- Front half of the cover round a robot arm's foot, where people's hands and knees may knock against it.
- Datum: the arm's vertical axis on the top plate; z up, front toward -y.
- Rear half: meets it at y = 0, and is 157 mm in radius at the plate and 88 mm at the top.
- Top plate: 2.9 mm tapping screws come up at (±133, -36) and (±118, -68).
- Above: the arm's turning cover, 86 mm in radius, begins at z = 161.
- Inside: a pedestal with a joint on it, 184 mm across up to z = 10 and about 110 mm above; a plug at (0, -78), 24 mm across and 36 high. A hand must reach the plug and a circuit board behind it at z = 55.
- Access panel: 4 mm thick, a half ellipse 218 mm wide and 90 high, standing on the plate.
- Quantity: 20 a year.

The shape narrows from 157 to 88 mm in radius with a curved flank. At 20 a year a mould for it can't pay, so it is sintered in PA12 and painted red. Walls of about 3 mm take a knock and print reliably.

The front is cut flat 105 mm from the axis, so that the panel can be flat too. There the wall is 6 mm, which allows a 3 mm recess for the panel, 0.5 mm larger all round. The plug stays 9 mm behind the wall.

Behind the panel a 130 x 56 mm slot, centred at z = 42, admits a hand at the height of plug and board.

Four inside lugs, 12 mm high, take the screws from below, so none shows. The edge stops 0.4 mm short of the middle, which leaves the halves a small joint. The top ends at z = 158, 3 mm under the turning cover.

The part in build123d (millimetres):

```python
"""Front foot cover."""

import math
from types import SimpleNamespace as Sizes
from build123d import *

Y = Vector(0, 1, 0)
Z = Vector(0, 0, 1)
SIDES = (-1, 1)
PITCH = {2.5: 0.45, 3: 0.5, 4: 0.7, 5: 0.8, 6: 1, 8: 1.25}
ROUND = 0.552  # the fullness of a circle
WALL = 3
FOOT = Sizes(rows=((0, 157, 152), (32, 152, 145), (66, 138, 127), (100, 118, 104), (132, 98, 91), (158, 88, 88)), flat=105, panel=(109, 90), tabs=((133, 36), (118, 68)))


def place(origin=(0, 0, 0), z=Z, x=None):
    return Location(Plane(origin, x_dir=x, z_dir=z))


def holes(points, z, way, d, depth, on=Location(), kind="drill", blind=False, sink=0, counter=None):
    """Holes that start at height z of the frame `on` and run up (1) or down (-1). kind: drill, tap or ream."""
    plane = Plane(on)
    return [Sizes(at=plane.from_local_coords((*p, z)), along=plane.z_dir * way, d=d, depth=depth, kind=kind, blind=blind, sink=sink, counter=counter) for p in points]


def run_out(hole):
    """How far the drill goes on under a blind thread or reamed hole."""
    return 2.5 * PITCH[hole.d] if hole.kind == "tap" else 1 if hole.kind == "ream" else 0


def drill_size(hole):
    return round((hole.d - (PITCH[hole.d] if hole.kind == "tap" else 0.2 if hole.kind == "ream" else 0)) * 20) / 20


def every(groups):
    return [hole for group in vars(groups).values() for hole in group]


def drill(groups):
    """Cuts a piece's holes in the part being built."""
    tools = []
    for hole in every(groups):
        mouth = hole.counter or (hole.d, 0)
        outline = [(0, 0), (max(hole.sink, mouth[0]) / 2, 0)]
        if hole.counter:
            outline += [(mouth[0] / 2, mouth[1]), (hole.d / 2, mouth[1])]
        elif hole.sink:
            outline += [(hole.d / 2, (hole.sink - hole.d) / 2)]
        outline += [(hole.d / 2, hole.depth)]
        if hole.blind and run_out(hole):
            outline += [(drill_size(hole) / 2, hole.depth), (drill_size(hole) / 2, hole.depth + run_out(hole))]
        tools.append(place(hole.at, hole.along) * turned([*outline, (0, outline[-1][1])]))
    add(tools, mode=Mode.SUBTRACT)


def broken(profile):
    """The corners (r, z) of a turned profile; a third number breaks that corner with a chamfer."""
    points = []
    for k, (r, z, *size) in enumerate(profile):
        for other in (profile[k - 1], profile[(k + 1) % len(profile)]) if size else ():
            share = size[0] / math.dist((r, z), other[:2])
            points.append((r + (other[0] - r) * share, z + (other[1] - z) * share))
        points += [] if size else [(r, z)]
    return points


def turned(profile, groups=None):
    with BuildPart() as piece:
        with BuildSketch(Plane.XZ):
            with BuildLine():
                Polyline(*broken(profile), close=True)
            make_face()
        revolve(axis=Axis.Z)
        if groups:
            drill(groups)
    return piece.part


FOOT_TABS = [(a * x, b * y) for x, y in FOOT.tabs for a in SIDES for b in SIDES]


def arch(wide, high, full, whole=True):
    """A half section standing on the middle plane, or one side of it."""
    with BuildSketch() as section:
        with BuildLine():
            Bezier((wide, 0), (wide, full * high), (full * wide, high), (0, high))
            if whole:
                Bezier((0, high), (-full * wide, high), (-wide, full * high), (-wide, 0))
                Line((-wide, 0), (wide, 0))
            else:
                Polyline((0, high), (0, 0), (wide, 0))
        make_face()
    return section.face()


def bell(inset, flat):
    """Half of the foot's body, toward -Y."""
    with BuildPart() as body:
        loft([Pos(0, 0, z) * Rot(0, 0, 180) * arch(r - 1.15 * inset, (near if flat else r) - 1.15 * inset, ROUND) for z, r, near in FOOT.rows])
        if flat:
            split(bisect_by=Plane.XZ.offset(FOOT.flat - 2 * inset), keep=Keep.BOTTOM)
    return body.part


def panel_outline(grow):
    with BuildSketch(Plane.XZ.offset(FOOT.flat - WALL)) as outline:
        Ellipse(FOOT.panel[0] + grow, FOOT.panel[1] + grow)
        Rectangle(300, 150, align=(Align.CENTER, Align.MAX), mode=Mode.SUBTRACT)
    return outline.sketch


flat = True

points = [(x, y) for x, y in FOOT_TABS if y < 0]
with BuildPart() as room:
    add(bell(WALL, flat))
    with BuildSketch():
        for x, y in points:
            SlotCenterPoint((1.1 * x, 1.1 * y), (x, y), 12)
    extrude(amount=12, mode=Mode.SUBTRACT)
with BuildPart() as cover:
    add(bell(0, flat))
    add(room.part, mode=Mode.SUBTRACT)
    split(bisect_by=Plane.XZ.offset(0.4), keep=Keep.TOP)
    if flat:
        extrude(panel_outline(0.5), WALL, dir=-Y, mode=Mode.SUBTRACT)
        with BuildSketch(Plane.XZ.offset(FOOT.flat)), Locations((0, 42)):  # hand hole behind the panel
            SlotOverall(130, 56)
        extrude(amount=-2 * WALL, mode=Mode.SUBTRACT)
    drill(Sizes(tabs=holes(points, 0, 1, 2.3, 12)))

result = cover.part
```
